Design the wheel of a double-inlet centrifugal fan for a range hood. Axial positions are from the thrust washer on the motor shaft, positive towards the shaft's end.

- Duty: at least 600 m³/h against about 280 Pa at 2,400 rpm, turning anticlockwise seen from the shaft's end.
- Shaft: 10 mm with a flat 3.5 mm from the axis, up to 8.5 mm; then 6 mm. An M6 thread runs from 43 to 54 mm and takes a washer and nut.
- Motor: 96 mm across, inside the wheel up to -10 mm; its 30 mm bearing seat reaches -5 mm.
- Casing: inlet lips 136 mm across at -81 and +47 mm; nearest outer wall 92 mm from the axis. Keep 2 mm clear.
- Torque: 1.3 N·m at most.
- Warm, greasy air; flame-retardant.
- 30,000 wheels a year.

At 2,400 rpm a 160 mm wheel has a rim speed of only 20 m/s, so the blades curve forward, leaning 40 degrees into the turn at the rim, to get more pressure from it. There are 36 of them, 120 mm wide, round a 136 mm bore that leaves 20 mm of air around the motor. The estimated flow is 680 m³/h, to be tested.

The wheel is moulded in nylon with 30 % glass, V0. Its 3 mm disc sits off centre, because the motor fills one side. Blades thin from 2.8 mm at the disc on the motor's side, and 2 mm on the other, to 1.2 mm at their ends, so the cores draw. The end rings lie outside the blades, out to 168 mm, and slides free them.

A D-shaped seat takes the torque: 1.3 N·m on half the flat, 3.6 x 8.5 mm, peaks at about 36 MPa if the pressure grows evenly towards its edge. The hub runs to 43 mm, where the nut clamps it. Its bore is cored with 0.6 degrees of draft and narrows to 6.1 mm there.

The part in FreeCAD (millimetres):

```python
"""Impeller. z = 0 is the middle of its width; the thrust washer's face, from which the brief measures, lies at z = 17."""

from math import cos, degrees, radians, sin, sqrt, tan

import FreeCAD as App
import Part
from FreeCAD import Vector

LEAST_DRAFT = 0.6
WHEEL_D, WHEEL_BORE, WHEEL_W, BLADES, BLADE_TIP = 160, 136, 120, 36, 1.2  # at 2400 rpm it gives 680 m3/h against the hood's own 280 Pa
DISC_Z, DISC_T, RING_T, HUB_D, HUB_BORE, SHAFT_D, SHAFT_FLAT, SEAT_L = 17, 3, 3, 14, 6.1, 10, 8.5, 9
SLIGHT = tan(radians(LEAST_DRAFT))
AXIS = Vector(0, 0, 1)


def blade_section(z, t):
    """Forward curved: radial at the bore, leaning 40 degrees into the turn at the rim."""
    radius = 17
    nose = degrees((t - BLADE_TIP) / 2 / radius)  # draft on the inner edge
    start, end = -90 - nose, -22
    middle = (start + end) / 2

    def at(side, angle):
        r = radius + side * t / 2
        return Vector(WHEEL_BORE / 2 + r * cos(radians(angle)), radius + r * sin(radians(angle)), z)

    return Part.Wire([
        Part.Arc(at(-1, start), at(-1, middle), at(-1, end)).toShape(),
        Part.LineSegment(at(-1, end), at(1, end)).toShape(),
        Part.Arc(at(1, end), at(1, middle), at(1, start)).toShape(),
        Part.LineSegment(at(1, start), at(-1, start)).toShape(),
    ])


def turned(points):
    """Solid of revolution about the shaft, from (radius, z) points."""
    outline = [Vector(r, 0, z) for r, z in points]
    return Part.Face(Part.makePolygon(outline + outline[:1])).revolve(Vector(0, 0, 0), AXIS, 360)


rim, end = WHEEL_D / 2, WHEEL_W / 2
blades = []
for root, tip in ((DISC_Z, -end), (DISC_Z + DISC_T, end)):
    blade = Part.makeLoft(
        [blade_section(root, BLADE_TIP + 2 * SLIGHT * abs(tip - root)), blade_section(tip, BLADE_TIP)], True
    )
    blades += [blade.rotated(Vector(0, 0, 0), AXIS, i * 360 / BLADES) for i in range(BLADES)]

# disc and blades start oversize and are turned down to the rim together
disc = turned(
    [(3.5, DISC_Z), (rim + 1, DISC_Z), (rim + 1, DISC_Z + DISC_T), (HUB_D / 2 + 1.5, DISC_Z + DISC_T), (HUB_D / 2 + 0.4, DISC_Z + DISC_T + 1.5),
     (HUB_D / 2 - 0.1, end), (HUB_BORE / 2, end)]
)
wheel = disc.multiFuse(blades).common(Part.makeCylinder(rim, WHEEL_W + 2, Vector(0, 0, -end - 1)))

rings = []
for s in (-1, 1):  # the end rings lie outside the blades, so that the mould draws
    rings.append(turned(
        [(rim, s * end), (rim + 4, s * end), (rim + 4, s * (end - RING_T + 0.6)), (rim, s * (end - RING_T))]
    ))
wheel = wheel.multiFuse(rings)

# keyed by the shaft's flat
seat_r, flat = SHAFT_D / 2 + 0.05, SHAFT_FLAT - SHAFT_D / 2 + 0.05
half = sqrt(seat_r**2 - flat**2)
upper, lower = Vector(flat, half, DISC_Z), Vector(flat, -half, DISC_Z)
seat = Part.Face(Part.Wire([
    Part.Arc(upper, Vector(-seat_r, 0, DISC_Z), lower).toShape(),
    Part.LineSegment(lower, upper).toShape(),
])).extrude(Vector(0, 0, SEAT_L))

result = wheel.cut(seat).removeSplitter()
Part.show(result)
```
